- Underside of a 13 g toy quadcopter; carries the cell and stands four motors upright. Datum: craft centre, floor z = 0, rear +y. Millimetres.
- Board above: X-shaped, underside z = 14.1, ends R4.7 about the motor axes, 1.4 holes at x, y = ±9.3.
- Motors at x, y = ±16.65: 6.0 cans, feet at z = 6, two 0.45 leads rising on the inward side.
- Top shell's lugs, outward of each motor: radius 5.25 about its axis, 4.6 wide, z = 15.1 to 15.85.
- From below at ±9.3: screws with 2.0 heads (driver 2.5), then landing-skid pegs, 2.5 thick, ribbed to 2.76, 5.2 long, from z = 5.
- Cell: 15 x 16.5 (along y) x 7, under parts hanging 0.65; its rear 2.7 is at most 4.4 high, under the switch, which hangs 1.4.
- Rear switch lever: z = 13.0 to 13.8, sweeping 2.9.
- Each motor: 0.7 mN m, 0.08 N upward. Falls of 1 m.
- Propellers, seen from above: clockwise at front left (+x) and rear right, anticlockwise at the other two. Pips under the blades tell the hand, one for clockwise and two for anticlockwise; each arm carries the same underneath.
- 200,000 a year; tools without side cores.

The lugs have to be caught and the cans gripped by something that springs, so I mould this shell in PA6, with 0.65 mm walls.

At each motor three legs end in toes at z = 6. A rib on each leg, on a 5.9 mm circle, steadies the 6.0 mm can. A 2.6 mm keyhole on the inward side passes the leads. Outside the board's end a loop rises and hooks 0.4 mm over the lug, with 0.2 mm of play for moulding scatter.

The posts serve twice: their 2.6 mm wells take the driver and screw head, then the skid pegs. The screw seats at z = 12.7, on 1.4 mm of nylon.

The tub leaves about 0.4 mm at the cell's ends and 0.8 mm above it for swelling. Its four side windows need no slides: the mould halves meet in the openings, and the outer jambs splay at 32°. A 3.6 mm slot clears the switch lever.

The model, in CadQuery:

```python
"""Lower shell."""

import math
import cadquery as cq

PITCH = 33.3
REACH = PITCH / math.sqrt(2)
ARMS = {"front left": 315, "front right": 225, "rear right": 135, "rear left": 45}
FIRST_ARM = min(ARMS.values())
CLOCKWISE = ("front left", "rear right")  # the other pair has the other hand, so that the torques cancel
HAND = {name: -1 if name in CLOCKWISE else 1 for name in ARMS}
WAIST = 10.4
WAIST_R = 15.5
POD_R = 4.7
NECK_R = 1.2
BOARD_Z = 14.1
BOARD_T = 1.0
DECK_Z = BOARD_Z + BOARD_T
SCREW_XY = 9.3
SCREW_HOLE_D = 1.4
LUG_H = 0.75
LOW_WALL = 0.65
LOW_DRAFT = 2
FOOT_Z = 5.0
TUB_HALF, TUB_LEAN, TUB_CORNER_R = 9.25, 3, 1.5
TUB_FLOOR = 0.6
FACET_W, FACET_LEAN = 6.0, 10  # the switch lies in the hollow of the rear one
TUB_WINDOW = [(0.9, 7.5), (1.65, 12.2)]  # half width, height
SHUT_OFF_X, SHUT_OFF_DRAFT = 9.65, 3  # the mould's halves meet in each window
REVEAL_W, REVEAL_SPLAY = 2.5, 32  # outside the shut-off the jambs are splayed, so that no slide is needed
LOW_KNEE_Z = 13.0
LOW_ARM = [(9, 3.4, 9.7, 0.3, 5.7), (12, 2.6, 10.4, 0.3, 4.2), (15, 2.1, 11.2, 0.25, 3.2), (18, 1.95, 11.8, 0.2, 2.85), (21.5, 2.1, 12.3, 0.15, 3.1)]
DISH_Z, DISH_EDGE_R = 12.0, 1.0
LEG_D, LEG_R, LEG_DRAFT, LEG_EDGE_R = 2.9, 2.95, 0.6, 0.5
CAGE_BORE_D, CAGE_DRAFT = 6.0, 3.2  # draft for the shut-off between the legs
CAGE_GRIP_D, CAGE_RIB_W, CAGE_RIB_Z = 5.9, 0.8, 9.2  # a rib on each leg springs against the 6 mm can
KEYHOLE_U, KEYHOLE_W = 18.1, 2.6  # way for the motor leads
POST_D = 3.8  # least wall round the driver's well
WELL_D, WELL_SEAT_L, SCREW_SEAT_Z = 2.6, 2.6, 12.7  # a PH000 driver needs 2.5
CLIP_R, CLIP_T, CLIP_W, CLIP_LEG_W = 4.85, 0.65, 7.3, 1.1
CLIP_ROOT_Z, CLIP_BAR_H, CLIP_GAP_ANGLE = 12.9, 1.0, 51
CLIP_PLAY = 0.2  # outlasts the scatter of both shells and the board
CLIP_BAR_Z = DECK_Z + LUG_H + CLIP_PLAY
VENT_W, VENT_L, VENT_XY = 1.6, 7, 5
LEVER_SLOT_W, LEVER_SLOT_Z = 3.6, 12.8
PIP_D, PIP_H, PIP_PITCH = 0.7, 0.2, 1.2
ARM_PIP_U = 16.5
ARM_PIP_Z = 11.3
MOTOR_Z = 6.0


def tan(degrees):
    return math.tan(math.radians(degrees))


def on_arm(angle, u, v=0.0):
    """x and y of a point given along and across the arm that points at angle."""
    c, s = math.cos(math.radians(angle)), math.sin(math.radians(angle))
    return u * c - v * s, u * s + v * c


def polar(radius, count, start=0):
    """Places on a circle, each turned to face outwards."""
    return [
        cq.Location((0, 0, 0), (0, 0, 1), start + 360 * i / count) * cq.Location((radius, 0, 0))
        for i in range(count)
    ]


def arms():
    return polar(0, 4, FIRST_ARM)


def pods():
    return polar(REACH, 4, FIRST_ARM)


def screws():
    return [cq.Location((x, y, 0)) for x in (-SCREW_XY, SCREW_XY) for y in (-SCREW_XY, SCREW_XY)]


def placed(body, places):
    """Copies of a body, one at each place."""
    return cq.Workplane().newObject([body.val().moved(place) for place in places])


def pips(hand):
    """hand is 1 for anticlockwise, and -1 for clockwise."""
    return (-PIP_PITCH / 2, PIP_PITCH / 2) if hand > 0 else (0,)


def pip(z, root):
    """A pip that hangs from a face at z, and reaches into it by root."""
    return turned([(0, z - PIP_H), (PIP_D / 2 - 0.1, z - PIP_H), (PIP_D / 2, z + root), (0, z + root)])


def mirrored(points):
    """The closed outline of which points are the half on +y."""
    return [(x, -y) for x, y in points if y] + points[::-1]


def turned(points):
    """The solid that a profile of (radius, height) sweeps about z."""
    return cq.Workplane("XZ").polyline(points).close().revolve(360, (0, 0, 0), (0, 1, 0))


def slab(points, width):
    """A profile of (x, height), extruded to both sides along y."""
    return cq.Workplane("XZ").polyline(points).close().extrude(width / 2, both=True)


def lofted(sections):
    """The solid between two polygons, each given as its height and its half on +y."""
    (z0, base), (z1, top) = sections
    return (
        cq.Workplane("XY", origin=(0, 0, z0))
        .polyline(mirrored(base)).close()
        .workplane(offset=z1 - z0)
        .polyline(mirrored(top)).close()
        .loft(ruled=True)
    )


def outline(inset, z):
    """The X of the frame: four pods joined by concave sides."""
    half, waist_x = PITCH / 2, WAIST + WAIST_R
    # The neck's arc touches the waist's from inside and the pod's from outside
    span, near = math.hypot(half - waist_x, half), WAIST_R - NECK_R
    lean = math.acos((near**2 + span**2 - (POD_R + NECK_R) ** 2) / (2 * near * span))
    a = math.atan2(half, half - waist_x) + lean
    neck_x, neck_y = waist_x + near * math.cos(a), near * math.sin(a)
    b = math.atan2(half - neck_y, half - neck_x)
    r = NECK_R + inset
    neck = [(neck_x + r * math.cos(t), neck_y + r * math.sin(t)) for t in (b, (a + b) / 2, a)]
    side = mirrored(neck + [(WAIST - inset, 0)]) + [on_arm(45, REACH + POD_R - inset)]
    path = [on_arm(angle, *point) for angle in (0, 90, 180, 270) for point in side]
    plan = cq.Workplane("XY", origin=(0, 0, z)).moveTo(*path[0])
    for middle, end in zip(path[1::2], path[2::2] + path[:1]):
        plan = plan.threePointArc(middle, end)
    return plan.close().val()


def outline_body(inset, z0, z1, draft):
    """The outline from z0 to z1, leaning in by its draft away from the board."""
    wires = [outline(inset + (BOARD_Z - z) * tan(draft), z) for z in (z0, z1)]
    return cq.Workplane(obj=cq.Solid.makeLoft(wires, True))


def arm_body(rows, knee_z, wall):
    """An arm lofted along x: a cambered back between two flanks, which run on past the outline and the parting."""
    sections = []
    for u, back, z, camber, knee in rows:
        run = (knee - back) / (knee_z - z)
        edge_z, foot_z = z + wall, knee_z + 3
        edge = back + wall * run - wall * math.hypot(1, run)
        foot = edge + run * (foot_z - edge_z)
        sections.append(
            cq.Workplane("YZ", origin=(u, 0, 0))
            .moveTo(-edge, edge_z)
            .threePointArc((0, edge_z - camber), (edge, edge_z))
            .lineTo(foot, foot_z)
            .lineTo(-foot, foot_z)
            .close()
            .val()
        )
    return cq.Workplane(obj=cq.Solid.makeLoft(sections))


def low_pod(wall):
    """The dish under the board's end, round a motor."""
    far, floor_z = POD_R + 0.1 - wall, DISH_Z + wall
    pod = turned([(0, floor_z), (far, floor_z), (far + 1.2, BOARD_Z + 2), (0, BOARD_Z + 2)])
    return pod.edges("<Z").fillet(DISH_EDGE_R - wall + 0.2)


def low_body(wall=0.0):
    """Tub, arms and dishes as one solid; with a wall, the room inside."""
    above = 1 if wall else 0
    floor_z = FOOT_Z + min(wall, TUB_FLOOR)
    rise = BOARD_Z + 2 - floor_z
    half = TUB_HALF - wall + (floor_z - FOOT_Z) * tan(TUB_LEAN)
    floor, top = [
        cq.Sketch().rect(2 * (half + grow), 2 * (half + grow)).vertices().fillet(TUB_CORNER_R - wall + grow)
        for grow in (0, rise * tan(TUB_LEAN))
    ]
    body = (
        cq.Workplane("XY", origin=(0, 0, floor_z))
        .placeSketch(floor, top.moved(cq.Location((0, 0, rise))))
        .loft(ruled=True)
    )
    # A facet round each window, which leans out more than the wall
    half = TUB_HALF - 0.1 - wall + (floor_z - FOOT_Z) * tan(FACET_LEAN)
    sections = []
    for z, grow in ((floor_z, 0), (floor_z + rise, rise * tan(FACET_LEAN))):
        x, y = half + grow, FACET_W / 2 - wall + grow
        sections.append((z, [(-x, y), (x, y)]))
    facets = lofted(sections)
    body = body.union(facets).union(facets.rotate((0, 0, 0), (0, 0, 1), 90))
    body = body.union(placed(arm_body(LOW_ARM, LOW_KNEE_Z, wall), arms()))
    body = body.union(placed(low_pod(wall), pods()))
    return body.intersect(outline_body(wall, BOARD_Z + above, FOOT_Z - 1, LOW_DRAFT))


def cage_leg():
    """One of the three legs round a motor, before the motor's bore is taken out."""
    top_z = DISH_Z + LOW_WALL / 2
    toe = LEG_D / 2 - (top_z - FOOT_Z) * tan(LEG_DRAFT)
    leg = turned([(0, FOOT_Z), (toe, FOOT_Z), (LEG_D / 2, top_z), (0, top_z)])
    return leg.edges("<Z").fillet(LEG_EDGE_R)


def cage_rib():
    """The rib by which a leg grips the can, with a lead-in on top."""
    grip, back = CAGE_GRIP_D / 2, CAGE_BORE_D / 2 + 0.4
    return slab([(grip, MOTOR_Z - 0.2), (back, MOTOR_Z - 0.2), (back, CAGE_RIB_Z + 1.2), (grip, CAGE_RIB_Z)], CAGE_RIB_W)


def clip_opening():
    """The room between a clip's legs, under its bar."""
    half = CLIP_W / 2 - CLIP_LEG_W
    return lofted([(z, [(0, half + grow), (2 * POD_R, half + grow)]) for z, grow in ((DISH_Z, 0.22), (CLIP_BAR_Z, 0))])


def pod_clip():
    """The loop that rises past the board's edge and catches the upper shell's lug."""
    outer, top_z = CLIP_R + CLIP_T, CLIP_BAR_Z + CLIP_BAR_H
    half = CLIP_W / 2
    clip = turned([(POD_R - 0.8, DISH_Z + 0.15), (outer - 0.4, DISH_Z + 0.15), (outer + 0.05, CLIP_ROOT_Z), (outer, top_z),
                   (CLIP_R + 0.3, top_z), (CLIP_R, top_z - 0.45), (CLIP_R - 0.04, CLIP_ROOT_Z), (POD_R - 0.8, CLIP_ROOT_Z)])
    sides = lofted([(z, [(0, half + grow), (2 * POD_R, half + grow)]) for z, grow in ((DISH_Z, 0), (top_z + 0.5, -0.06))])
    return clip.intersect(sides).cut(clip_opening())


def clip_gap():
    """The rim is open behind the clip, for its flexing and to let out the light of a lamp on the board."""
    sections = []
    for z, grow in ((CLIP_ROOT_Z, 0), (CLIP_ROOT_Z + 3, 0.2)):
        far = POD_R + 2 + grow
        tip = -grow / math.sin(math.radians(CLIP_GAP_ANGLE))
        sections.append((z, [(tip, 0), (far, (far - tip) * tan(CLIP_GAP_ANGLE))]))
    return lofted(sections)


def motor_bore():
    r, height = CAGE_BORE_D / 2, BOARD_Z + 1 - MOTOR_Z
    return turned([(0, MOTOR_Z), (r, MOTOR_Z), (r + height * tan(CAGE_DRAFT), MOTOR_Z + height), (0, MOTOR_Z + height)])


def screw_well():
    """A lead-in, a straight seat for the skid's peg, a drafted well and the hole for the screw's shank."""
    r = WELL_D / 2
    return turned([(0, FOOT_Z), (r + 0.15, FOOT_Z), (r, FOOT_Z + 0.3), (r, FOOT_Z + WELL_SEAT_L), (r - 0.045, SCREW_SEAT_Z),
                   (SCREW_HOLE_D / 2, SCREW_SEAT_Z), (SCREW_HOLE_D / 2, BOARD_Z), (0, BOARD_Z)])


def shut_off_x(z):
    return SHUT_OFF_X - (TUB_WINDOW[-1][1] - z) * tan(SHUT_OFF_DRAFT)


def window_reveal():
    """The outer part of the window on +x, which the cavity forms from below: splayed jambs and the lintel."""
    return lofted([
        (z, [(shut_off_x(z), REVEAL_W / 2), (shut_off_x(z) + 2, REVEAL_W / 2 + 2 * tan(REVEAL_SPLAY))])
        for z in (FOOT_Z, TUB_WINDOW[-1][1])
    ])


def tub_window():
    """The inner part of the window on +x, which the core forms from above: the sill and the sloping jambs."""
    return lofted([(z, [(shut_off_x(z) - 1.5, half), (shut_off_x(z), half)]) for half, z in TUB_WINDOW])


def make_lower_shell():
    shell = low_body().cut(low_body(LOW_WALL))
    shell = shell.cut(placed(tub_window(), polar(0, 4)))
    shell = shell.cut(placed(window_reveal(), polar(0, 4)))
    # Motor cages: three legs grip the can, and their toes stop it
    shell = shell.union(placed(cage_leg(), [pod * leg for pod in pods() for leg in polar(LEG_R, 3)]))
    shell = shell.cut(placed(motor_bore(), pods()))
    shell = shell.cut(placed(clip_gap(), pods()))
    shell = shell.union(placed(pod_clip(), pods()))
    shell = shell.union(placed(cage_rib(), [pod * leg for pod in pods() for leg in polar(0, 3)]))
    keyhole = cq.Workplane("XY", origin=(KEYHOLE_U, 0, DISH_Z - 1)).box(
        REACH - KEYHOLE_U, KEYHOLE_W, 2.5, centered=(False, True, False)
    )
    shell = shell.cut(placed(keyhole, arms()))
    # Posts: wells for the screws, and sockets for the skids' pegs
    post = turned([(0, FOOT_Z), (POST_D / 2 - 0.05, FOOT_Z), (POST_D / 2 + 0.05, BOARD_Z), (0, BOARD_Z)])
    shell = shell.union(placed(post, screws()))
    shell = shell.cut(placed(screw_well(), screws()))
    pip_places = [
        cq.Location((*on_arm(angle, ARM_PIP_U, v), 0)) for name, angle in ARMS.items() for v in pips(HAND[name])
    ]
    shell = shell.union(placed(pip(ARM_PIP_Z, 0.4), pip_places))
    # Vents under the cell
    vents = (
        cq.Workplane("XY", origin=(0, 0, FOOT_Z))
        .polarArray(VENT_XY, 0, 360, 4)
        .slot2D(VENT_L, VENT_W, 90)
        .extrude(TUB_FLOOR + 0.1)
    )
    shell = shell.cut(vents)
    lever_slot = cq.Workplane("XY", origin=(0, WAIST, LEVER_SLOT_Z)).box(
        LEVER_SLOT_W, 3, 2, centered=(True, True, False)
    )
    return shell.cut(lever_slot)


result = make_lower_shell()
```
